A robot's lift is driven by turning a ball screw nut with a toothed belt, 3 mm pitch, 3GT profile, 9 mm wide. The motor's pulley has 36 teeth between flanges 10.3 mm apart, and the nut must turn once for 1.5 turns of the motor. Take the nut's end face as the datum: the belt's middle lies in that plane. The nut is 40 mm across, with four M4 threads, 8 mm deep, on a 31 mm circle at 45°, and a 20 mm shaft passes through it. The pulley runs inside a 66 mm bore at up to 3,600 rpm and passes 1.2 N m at peak. In assembly the endless belt is already in place, and nut and pulley are lowered into its loop through the nut's seat, a 52 mm hole in the housing's roof. 1,000 robots are built a year, each with one.

The ratio asks for 54 teeth, a pitch diameter of 51.6 mm. With the belt on, that is about 53 mm across, so it runs free in the 66 mm bore.

The belt's middle lies in the plane of the nut's face, so I make the pulley a cup: the teeth reach 6 mm back over the nut and 6 mm forward of it. The cup's bore centres on the nut's 40 mm body with 0.03 mm of play, and about 4 mm of metal stays under the tooth gaps. A 6 mm web takes four M4 screws, and its 22 mm hole clears the shaft.

There are no flanges, because the pulley, 50.8 mm across its teeth, has to pass the 52 mm hole and enter the belt's loop end-on. The motor's pulley guides the belt, and teeth 12 mm long allow for its wander.

Ready-toothed 3GT bar in 6061 leaves only turning and drilling, with no gear cutting.

The part in CadQuery (millimetres):

```python
"""Screw nut pulley."""

import math
import cadquery as cq

CLEARANCE = {3: 3.4, 4: 4.5, 5: 5.5, 6: 6.6}
PLAY = 0.03  # added to the diameter of the cup's bore
LEAD_IN = 0.5
SHAFT_D = 20
NUT_D, NUT_FACE_PCD = 40, 31
BELT_PITCH = 3
BELT_LAND = 0.38
GAP_DEPTH, GAP_RADII, GAP_OFFSET = 1.14, (0.85, 1.52, 0.25), 0.61  # 3GT groove: radii of floor, flank and tip; the flank's centre lies across the middle


def pitch_radius(teeth):
    return teeth * BELT_PITCH / (2 * math.pi)


def tip_radius(teeth):
    return pitch_radius(teeth) - BELT_LAND


def turned(p, angle):
    """A point turned about z."""
    c, s = math.cos(math.radians(angle)), math.sin(math.radians(angle))
    return cq.Vector(p.x * c - p.y * s, p.x * s + p.y * c)


def gap_side(teeth):
    """One side of a 3GT groove on +x: the middle of its floor, then ends and middles of the arcs of its flank and its rounded tip."""
    (floor, flank, tip), r = GAP_RADII, tip_radius(teeth)
    floor_centre, flank_centre = cq.Vector(r - GAP_DEPTH + floor, 0), cq.Vector(r, -GAP_OFFSET)
    apart = math.acos((flank_centre.Length ** 2 + (r - tip) ** 2 - (flank + tip) ** 2) / (2 * flank_centre.Length * (r - tip)))
    tip_centre = turned(flank_centre.normalized(), math.degrees(apart)) * (r - tip)
    low, high, out = (floor_centre - flank_centre).normalized(), (tip_centre - flank_centre).normalized(), tip_centre.normalized()
    return [
        cq.Vector(r - GAP_DEPTH, 0),
        *[flank_centre + v.normalized() * flank for v in (low, low + high, high)],
        *[tip_centre + v.normalized() * tip for v in (out - high, out)],
    ]


def tooth_points(teeth):
    """Ends and middles of all the arcs round a pulley."""
    floor, *side = gap_side(teeth)
    pitch = [*[cq.Vector(p.x, -p.y) for p in side[::-1]], floor, *side, turned(cq.Vector(tip_radius(teeth), 0), 180 / teeth)]
    return [turned(p, 360 * k / teeth) for k in range(teeth) for p in pitch]


def toothed(teeth, span):
    """A solid pulley."""
    points = tooth_points(teeth)
    section = cq.Workplane("XY", origin=(0, 0, span[0])).moveTo(points[0].x, points[0].y)
    for middle, end in zip(points[1::2], points[2::2] + points[:1]):
        section = section.threePointArc((middle.x, middle.y), (end.x, end.y))
    return section.close().extrude(span[1] - span[0])


PULLEY_WEB = 6
LIFT_TEETH_Z = (-PULLEY_WEB, PULLEY_WEB)

teeth = 54
span = LIFT_TEETH_Z

# A cup over the nut, whose face lies on z = 0
cup, shaft = (NUT_D + PLAY) / 2, SHAFT_D / 2 + 1
cavity = (
    cq.Workplane("XZ")
    .polyline([
        (0, span[0]),
        (cup + LEAD_IN, span[0]),
        (cup, span[0] + LEAD_IN),
        (cup, 0),
        (shaft, 0),
        (shaft, PULLEY_WEB - LEAD_IN),
        (shaft + LEAD_IN, PULLEY_WEB),
        (0, PULLEY_WEB),
    ])
    .close()
    .revolve(360, (0, 0), (0, 1))
)

result = (
    toothed(teeth, span)
    .cut(cavity)
    .faces(">Z")
    .workplane(origin=(0, 0, 0))
    .polarArray(NUT_FACE_PCD / 2, 45, 360, 4)
    .hole(CLEARANCE[4])
)
```
